Design the fixed axle on which the front idler of a rubber track turns, on a small robot that works on wet greenhouse floors. All distances run outward from the outer face of the 12 mm slide plate that carries it. That face has a recess of 20 mm diameter, 3.5 mm deep, and a 9 mm hole through its middle, countersunk on the far side for an M8 screw. Two 6004 bearings (20 × 42 × 12) sit at 34 to 46 and 54 to 66 mm, with a loose spacer between their inner rings. A loose sleeve of 20.2 mm bore runs from 66 to 102 mm; its outer end is closed, 4 mm thick, with a 6.6 mm hole, and a track guard is screwed against it. The track pulls with up to 900 N across the axis, 50 mm out. The yearly need is 120.

The axle stands out from one plate, so its foot matters most. 900 N at 50 mm make 45 N m. The foot bears on a 27 mm hexagon less the 20 mm recess: 317 mm², with a section modulus of 1,550 mm³ at the corners. To keep that joint shut all round takes 45,000 × 317 / 1,550 = 9.2 kN of clamping. An M8 screw in A2-70 stainless, tightened to 70% of its yield, gives 0.7 × 450 × 36.6 = 11.5 kN. That holds, but with only a quarter to spare, so the screw is tightened with a torque wrench.

I turn it from 27 mm hexagon bar in 303 stainless, which cuts freely and stands the wet. The hexagon stays on the first 30 mm, where a spanner holds the axle while the M8 is tightened. A 19.9 mm spigot, 3 mm long, centres it in the recess without touching bottom.

A 25 mm shoulder at 34 mm backs the first bearing's inner ring. The journal is 19.99 mm, so the bearings slide on by hand. Bending at the shoulder is 900 × 16 / 785 = 18 MPa, and at the hexagon's foot 45,000 / 2,050 = 22.

The axle ends at 97 mm, 1 mm short of the sleeve's closed end. So the guard's M6 screw, in a 14 mm deep thread, clamps sleeve, rings and spacer against the shoulder.

CAD program (build123d, mm):

```python
"""Idler axle. It lies along z, which runs outward; the slide plate's outer face is at z = 120."""

import math
from build123d import *

UP = (0, 0, 1)
DOWN = (0, 0, -1)
PITCH = {3: 0.5, 4: 0.7, 5: 0.8, 6: 1.0, 8: 1.25}  # ISO 261 coarse threads
B6004 = (20, 42, 12)
TRACK_X = 170
WHEEL_W = 32
WHEEL_IN, WHEEL_OUT = TRACK_X - WHEEL_W / 2, TRACK_X + WHEEL_W / 2
GUARD_X = 222
TUB_X = 104
CARRIER_T = 4
CARRIER_X = TUB_X + CARRIER_T
SLIDE_T = 12


def at(point, axis=UP, across=None):
    """A place whose z points along axis."""
    return Plane(point, x_dir=across, z_dir=axis).location


def pins(d, length, axis, *starts, mode=Mode.ADD):
    """Cylinders from points along an axis."""
    with Locations(*[at(p, axis) for p in starts]):
        Cylinder(d / 2, length, align=(Align.CENTER, Align.CENTER, Align.MIN), mode=mode)


def holes(d, depth, axis, *starts):
    pins(d, depth, axis, *starts, mode=Mode.SUBTRACT)


def tapped(d, depth, axis, *starts):
    """Blind threads, drilled three pitches deeper."""
    holes(d, depth, axis, *starts)
    holes(d - PITCH[d], depth + 3 * PITCH[d], axis, *starts)


def hexagon(flats, z0, z1):
    with BuildSketch(Plane.XY.offset(z0)) as plan:
        RegularPolygon(flats / 2, 6, major_radius=False)
    extrude(plan.sketch, z1 - z0)


def chamfered(profile):
    """The (diameter, z) corners of a turned profile; a third number chamfers that corner."""
    out = []
    for k, (d, z, *size) in enumerate(profile):
        if not size:
            out.append((d, z))
            continue
        for other in (profile[k - 1], profile[(k + 1) % len(profile)]):
            dr, dz = (other[0] - d) / 2, other[1] - z
            f = size[0] / math.hypot(dr, dz)
            out.append((d + 2 * dr * f, z + dz * f))
    return out


def outline(points, plane=Plane.XY):
    """A polygon; a third number rounds that corner."""
    flat = [p[:2] for p in points]
    area = sum(a[0] * b[1] - a[1] * b[0] for a, b in zip(flat, flat[1:] + flat[:1]))
    with BuildSketch(plane) as shape:
        Polygon(*(flat if area > 0 else flat[::-1]), align=None)
        for x, y, *radius in points:
            if radius:
                fillet(shape.vertices().sort_by_distance((x, y, 0))[0], radius[0])
    return shape.sketch


def half_section(profile):
    return outline([(d / 2, z) for d, z in chamfered(profile)], Plane.XZ)


SLEEVE_END_T = 4
AXLE_END, AXLE_NECK = GUARD_X - SLEEVE_END_T - 1, WHEEL_IN - 4
IDLER_BEARING_X = (WHEEL_IN, WHEEL_OUT - B6004[2])
IDLER_HEX = 27
IDLER_SPIGOT = (20, 3)
AXLE_THREAD = 14
FOOT_THREAD = 18


def axle_profile(spigot, foot, shoulder_d, seat, bore):
    """Spigot, hexagon, the inner ring's shoulder and a g6 journal."""
    d, length = spigot
    return [(0, foot - length), (d, foot - length, 0.5), (d, foot), (40, foot), (40, AXLE_NECK), (shoulder_d, AXLE_NECK), (shoulder_d, seat), (bore - 0.01, seat), (bore - 0.01, AXLE_END, 0.8), (0, AXLE_END)]


IDLER_AXLE = axle_profile((IDLER_SPIGOT[0] - 0.1, IDLER_SPIGOT[1]), CARRIER_X + SLIDE_T, 25, IDLER_BEARING_X[0], B6004[0])
profile = IDLER_AXLE
flats = IDLER_HEX

with BuildPart() as axle:
    hexagon(flats, profile[0][1], AXLE_END)
    revolve(half_section(profile), Axis.Z, mode=Mode.INTERSECT)
    tapped(8, FOOT_THREAD, UP, (0, 0, profile[0][1]))
    tapped(6, AXLE_THREAD, DOWN, (0, 0, AXLE_END))

result = axle.part
```
